A servo motor's shaft is held lengthwise at its rear end, and its encoder sits just behind. One bracket does both jobs. Datum: the encoder cover's seat, z positive toward the shaft's end.

- Bearing 10 × 26 × 8, from z -1 to 7: 151 N across; along the shaft, 250 N toward the encoder and 200 N toward the shaft's end.
- A plate, 41 × 2.5, with three M2.5 threads on a 34 circle from +X, clamps the bearing from the front.
- Frame end at z 8, bore 55, sealed.
- Rotor ring, 49 across, begins at z 10.3.
- Encoder base seats at z -4. It is centred in a 40 mm recess at least 1.4 deep and takes two M2 screws on a 46.6 circle at ±Y.
- Cover: bore 53.4, sealed; four M2.5 screws on a 62.5 circle, 32° from +X and every 90°.
- Four M3 tie screws on the same circle, at 58°.
- Within 60 × 60, corners open for M4 screws on a 70 circle.
- 50,000 a year.

The lugs, ribs and hollow call for a die casting, here A380 with 0.5 mm of stock on the turned faces.

The bearing sits in a 26.01 bore against a 1.5 mm lip. A push of 250 N shears that lip with 250 / (π × 26 × 1.5) = 2.0 MPa. The bearing stands 0.2 mm proud of the plate's seat, so even the narrowest one is clamped. The plate's screws come from the encoder's side, through three lugs, and their heads sink into spot faces 2 mm deep, clear of the encoder base.

The boss is 32 outside, for a 3 mm wall, and six ribs carry the side load to the rim. On the frame's side a 54.96 spigot, 3.5 long, has a groove for a 1 mm O-ring. On the other side the pad is 53 across and 4 high. Its O-ring is 1.5 thick, since a moulded cover strays more than a bored frame. The M3, M2.5 and M2 threads are cut in the casting itself.

CAD program (FreeCAD, mm):

```python
"""Rear bracket."""

import math
import FreeCAD as App
import Part
from FreeCAD import Vector

REAR_L = 8
FLANGE = 60
MOUNT_PCD = 70
TIE_PCD = 62.5
TIE_TURN = 13
RELIEF_R, BODY_R = 4.4, 1.5  # corner reliefs for the mounting screws and their key
STOCK = 0.5  # left on cast faces that are turned
CAST_DRAFT = 1.5
CORE_DRAFT = 3
RIB_W, RIB_ROOT, WEB = 2.8, 0.5, 3.3
LEAD_IN = 0.5  # on the bearing's bore and the spigots
SPIGOT_L, SPIGOT_WALL, SPIGOT_PLAY = 3.5, 2, 0.04
FRAME_SEAL = (1, 1.4, 0.78, 1.6)
COVER_SEAL = (1.5, 2, 1, 2.1)  # thicker, for the moulded bore
CLEAR_M25 = 2.9
M25 = 2.5
M3 = 3
M2 = 2
REAR_BEARING = (10, 26, 8)  # 6000 of motor clearance CM, 0.004 to 0.011
REAR_BOSS_D, REAR_LIP_D, REAR_LIP_T = 32, 23, 1.5
REAR_SEAT = -1  # the floor of the rear bearing's seat, from the cover's seat
RETAINER_D = 41
RETAINER_PCD = 34
RETAINER_LUG = 6.4
RETAINER_NIP = 0.2  # the bearing stands this proud, so that the narrowest one is still clamped
SPOT_D, SPOT_DEPTH = 5.5, 2  # under the heads of the retainer's screws
RECESS_FLOOR = REAR_SEAT - REAR_LIP_T
FRAME_BORE = 55  # at this end of the frame
REAR_SEAT_PLAY = 0.01
PAD_D, PAD_H, RECESS_D = 53, 4, 40
EAR_PCD = 46.6

ORIGIN, Z = Vector(0, 0, 0), Vector(0, 0, 1)


def polar(radius, angle):
    return radius * math.cos(math.radians(angle)), radius * math.sin(math.radians(angle))


def lean(height, angle):
    """How far a wall of that height leans at that angle."""
    return height * math.tan(math.radians(angle))


TIES = [polar(TIE_PCD / 2, 45 + TIE_TURN + 90 * k) for k in range(4)]
COVER_SCREWS = [polar(TIE_PCD / 2, 45 - TIE_TURN + 90 * k) for k in range(4)]
MOUNTS = [polar(MOUNT_PCD / 2, 45 + 90 * k) for k in range(4)]
RETAINER_SCREWS = [polar(RETAINER_PCD / 2, 120 * k) for k in range(3)]
EARS = [(0, EAR_PCD / 2), (0, -EAR_PCD / 2)]


def half_section(points):
    """The section to revolve, from (radius, z) or (radius, z, corner radius)."""
    corners = [Vector(p[0], 0, p[1]) for p in points]
    bends = []
    for i, p in enumerate(corners):
        if len(points[i]) > 2:
            radius = points[i][2]
            a = (corners[i - 1] - p).normalize()
            b = (corners[(i + 1) % len(corners)] - p).normalize()
            half = a.getAngle(b) / 2
            start, end = p + a * (radius / math.tan(half)), p + b * (radius / math.tan(half))
            middle = p + (a + b).normalize() * (radius / math.sin(half) - radius)
            bends.append((start, middle, end))
        else:
            bends.append((p,))
    edges = []
    for i, bend in enumerate(bends):
        edges.append(Part.LineSegment(bends[i - 1][-1], bend[0]).toShape())
        if len(bend) > 1:
            edges.append(Part.Arc(*bend).toShape())
    return Part.Face(Part.Wire(edges))


def body_outline(z, inset=0, size=FLANGE):
    """The square of the body, with its corners relieved."""
    mount = MOUNTS[0][0]
    far, near = size / 2 - BODY_R, mount - RELIEF_R - BODY_R  # centres of the body's roundings
    r, relief = BODY_R - inset, RELIEF_R + inset
    c = math.sqrt(0.5)
    corner = [
        (far + r, near), (far + r * c, near + r * c), (far, near + r),
        (mount, mount - relief), (mount - relief * c, mount - relief * c), (mount - relief, mount),
        (near + r, far), (near + r * c, far + r * c), (near, far + r),
    ]
    points = []
    for k in range(4):
        turn = App.Rotation(Z, 90 * k)
        points += [turn.multVec(Vector(x, y, z)) for x, y in corner]
    edges = []
    for i in range(0, len(points), 3):
        edges.append(Part.Arc(*points[i:i + 3]).toShape())
        edges.append(Part.LineSegment(points[i + 2], points[(i + 3) % len(points)]).toShape())
    return Part.Wire(edges)


def spigot_cut(d, seat, way, length, seal=FRAME_SEAL, play=SPIGOT_PLAY):
    """What the lathe takes off round a spigot with an O-ring groove; it stands on the face z = seat and points along way."""
    _, width, depth, middle = seal
    r, root, near, far = (d - play) / 2, d / 2 - depth, middle - width / 2, middle + width / 2
    steps = [(FLANGE, 0), (r, 0), (r, near), (root, near), (root, far), (r, far), (r, length - LEAD_IN), (r - LEAD_IN, length), (r - LEAD_IN, length + 1), (FLANGE, length + 1)]
    return half_section([(x, seat + way * h) for x, h in steps]).revolve(ORIGIN, Z, 360)


def add_rooted(body, tools, floor):
    """Fuse lugs or ribs that stand on the floor, and round their roots."""
    whole = body.multiFuse(tools).removeSplitter()
    walls = [Part.Compound(body.Shells), Part.Compound([t.Shells[0] for t in tools])]
    roots = []
    for e in whole.Edges:
        middle = Part.Vertex(e.valueAt((e.FirstParameter + e.LastParameter) / 2))
        # the fillet runs on along the floor by tangency
        if middle.Z > floor + 0.01 and all(middle.distToShape(w)[0] < 0.001 for w in walls):
            roots.append(e)
    return whole.makeFillet(RIB_ROOT, roots)


def rear_bracket_casting():
    """As it leaves the die, which parts at the frame's side. z = 0 is the cover's seat"""
    end, wall, boss = REAR_L + SPIGOT_L, FRAME_BORE / 2 - SPIGOT_WALL, REAR_BOSS_D / 2
    bore, lip, recess = REAR_BEARING[1] / 2 - STOCK, REAR_LIP_D / 2 - STOCK, RECESS_D / 2 - STOCK
    floor, top, pad = RECESS_FLOOR + WEB, REAR_SEAT + REAR_BEARING[2] + STOCK, -PAD_H - STOCK

    body = Part.makeLoft([body_outline(REAR_L + STOCK), body_outline(-STOCK, lean(REAR_L + 2 * STOCK, CAST_DRAFT))], True, True)
    r, h = FRAME_BORE / 2 + STOCK, SPIGOT_L - STOCK
    spigot = Part.makeCone(r, r - lean(h, CORE_DRAFT), h, Vector(0, 0, REAR_L + STOCK))
    r = PAD_D / 2 + STOCK
    cover_pad = Part.makeCone(r, r - lean(PAD_H, CORE_DRAFT), PAD_H, Vector(0, 0, -STOCK), Vector(0, 0, -1))
    casting = body.multiFuse([spigot, cover_pad]).removeSplitter()
    core = half_section([(0, end), (wall, end), (wall - lean(end - floor, CORE_DRAFT), floor, 0.8), (boss + lean(top - floor, CORE_DRAFT), floor, 0.8), (boss, top), (0, top)])
    casting = casting.cut(core.revolve(ORIGIN, Z, 360)).removeSplitter()

    # lugs for the retainer's screws
    r, h = RETAINER_LUG / 2, top - floor
    lug = Part.makeCone(r, r - lean(h, CORE_DRAFT), h, Vector(-RETAINER_PCD / 2, 0, floor))  # its seam is inside the boss
    casting = add_rooted(casting, [lug.rotated(ORIGIN, Z, 180 + 120 * k) for k in range(3)], floor)

    # ribs
    h = top - floor - 2
    x, w, tip = boss - 1, RIB_W / 2, RIB_W / 2 - lean(h, CORE_DRAFT)
    profile = Part.makePolygon([Vector(x, -w, floor), Vector(x, w, floor), Vector(x, tip, floor + h), Vector(x, -tip, floor + h), Vector(x, -w, floor)])
    rib = Part.Face(profile).extrude(Vector(wall - boss + 2, 0, 0))
    casting = add_rooted(casting, [rib.rotated(ORIGIN, Z, 60 * k) for k in range(6)], floor)

    hollow = half_section([(0, top), (bore + 0.2, top), (bore - 0.25, REAR_SEAT + STOCK, 0.8), (lip, REAR_SEAT + STOCK), (lip + 0.25, RECESS_FLOOR),
                           (recess - 0.1, RECESS_FLOOR, 0.8), (recess + 0.15, pad), (0, pad)])
    return casting.cut(hollow.revolve(ORIGIN, Z, 360))


bore, top, recess = (REAR_BEARING[1] + REAR_SEAT_PLAY) / 2, REAR_SEAT + REAR_BEARING[2] - RETAINER_NIP, RECESS_D / 2
bracket = rear_bracket_casting()
bracket = bracket.cut(spigot_cut(FRAME_BORE, REAR_L, 1, SPIGOT_L))
bracket = bracket.cut(spigot_cut(PAD_D, 0, -1, PAD_H, COVER_SEAL))
turned = half_section([(0, top + 1), (RETAINER_D / 2, top + 1), (RETAINER_D / 2, top), (bore + LEAD_IN, top), (bore, top - LEAD_IN), (bore, REAR_SEAT), (REAR_LIP_D / 2, REAR_SEAT), (REAR_LIP_D / 2, RECESS_FLOOR),
                       (recess, RECESS_FLOOR), (recess, 0.3 - PAD_H), (recess + 0.3, -PAD_H), (PAD_D / 2, -PAD_H), (PAD_D / 2, -PAD_H - 1), (0, -PAD_H - 1)])
bracket = bracket.cut(turned.revolve(ORIGIN, Z, 360)).removeSplitter()

for places, d in ((TIES, M3), (COVER_SCREWS, M25), (EARS, M2), (RETAINER_SCREWS, CLEAR_M25)):
    for x, y in places:
        bracket = bracket.cut(Part.makeCylinder(d / 2, PAD_H + REAR_L + SPIGOT_L + 2, Vector(x, y, -PAD_H - 1)))
for x, y in RETAINER_SCREWS:
    bracket = bracket.cut(Part.makeCylinder(SPOT_D / 2, SPOT_DEPTH, Vector(x, y, RECESS_FLOOR)))

result = bracket.removeSplitter()
Part.show(result)
```
